Imitation solar cell for a toy's wing. It does nothing electrical; it only has to look like a dark blue cell.

- Seat: a flat recess in the wing, 27.6 x 13.6 mm and 0.5 mm deep, in smooth ABS. Two recesses lie side by side on each wing.
- A child fits it by hand and may place it slightly off.
- It must not stand proud of the wing, where fingernails would catch and lift it.
- Children's hands, indoor sunlight on a windowsill, no load.
- Four per toy, so 800,000 a year.

This is a sticker, so self-adhesive PET film is enough: it keeps its shape and can be supplied in dark blue. Die-cutting from the roll suits a flat piece in these numbers.

I make it 26.6 x 12.6 mm, which leaves 0.5 mm all round. A child can place it a little off and it still lies flat on the floor of the recess, without climbing its edge.

The film is 0.3 mm thick in a recess of 0.5, so its face lies 0.2 mm below the wing's surface and the rim shields the edge from fingernails. The corners have a 0.5 mm radius, because a sharp corner is the first place where a sticker starts to peel.

CAD program (build123d, mm):

```python
"""Wing cell."""

from build123d import *

LINE_W = 0.5
CENTRE = (0, 0)
FILM = (26.6, 12.6, 0.3)


def rectangle(x0, x1, y0, y1, corner=0):
    with BuildSketch() as outline:
        with Locations(((x0 + x1) / 2, (y0 + y1) / 2)):
            Rectangle(abs(x1 - x0), abs(y1 - y0))
        if corner:
            fillet(outline.vertices(), corner)
    return outline.sketch


def about(at, length, width, corner=0):
    return rectangle(at[0] - length / 2, at[0] + length / 2, at[1] - width / 2, at[1] + width / 2, corner)


with BuildPart() as film:
    extrude(about(CENTRE, *FILM[:2], LINE_W), amount=FILM[2])

result = film.part
```
